A floor robot measures its travel at the wheel motors, and this part chops the light. It sits on the motor's rear shaft, 2 mm across, which stands 7.5 mm out of the motor's rear face (our datum) and has a knurl 0.2 mm over size from 3.8 to 6.8 mm. The motor's rear boss is 6.4 mm across and 2 mm high.

A slotted infrared gate stands beside the shaft. Its slot is 2.6 mm wide, centred 7.3 mm from the axis, with its floor 2.8 mm and its top 6.2 mm above the datum. The gate is 4.2 mm long and its body begins 4.3 mm from the axis. The motor runs at 5,000 rpm and turns 64 times for each turn of a 50 mm wheel. We want one pulse for every 0.5 mm of travel or less. Two per robot, 120,000 a year.

One wheel turn is 157 mm and 64 motor turns. Six vanes give 384 pulses, one for each 0.41 mm.

The gate's slot opens away from the motor, so a flat disc would have to lie across it. A cap reaches into it instead: a 15.6 mm disc, 1 mm thick, carries a ring of vanes that hangs 3 mm toward the motor. The ring's wall is 1 mm, which leaves 0.8 mm outside it and, because it curves along the gate, about 0.5 mm inside. Its tips stay 1 mm above the slot's floor, and the disc passes 0.6 mm over the gate. The gaps are 3.8 mm wide, nearly the same as the vanes, so light and dark last equally long.

Black acetal blocks the infrared and springs over the knurl without cracking. The 4.6 mm hub has a 1.98 mm bore for the press fit. All vanes point one way, so it moulds without slides.

The model, in CadQuery:

```python
"""Encoder cap. Drawn from the motor's rear face."""

import cadquery as cq

DRAFT = 1
LEAD_IN = 0.3
TAIL_L = 7.5
PIN_SEAT = 1.98
VANE_R = 7.3
VANES = 6

under = TAIL_L - 0.7

top = cq.Workplane("XY", origin=(0, 0, under)).circle(VANE_R + 0.5).extrude(1)

gaps = (
    cq.Workplane("XY", origin=(0, 0, under - 3))
    .polarArray(VANE_R, 0, 360, VANES)
    .rect(3, 3.8)
    .extrude(3)
)
vanes = (
    cq.Workplane("XY", origin=(0, 0, under - 3))
    .circle(VANE_R + 0.5)
    .circle(VANE_R - 0.5)
    .extrude(3)
    .cut(gaps)
)

boss = (
    cq.Workplane("XY", origin=(0, 0, under))
    .workplane(invert=True)
    .circle(4.6 / 2)
    .extrude(3.6, taper=DRAFT)
)

cap = top.union(vanes).union(boss)

# A cored hole with a lead-in at its mouth
cap = cap.faces("<Z").workplane(origin=(0, 0, 0)).hole(PIN_SEAT)
cap = cap.faces("<Z").edges(cq.selectors.RadiusNthSelector(0)).chamfer(LEAD_IN)

result = cap
```
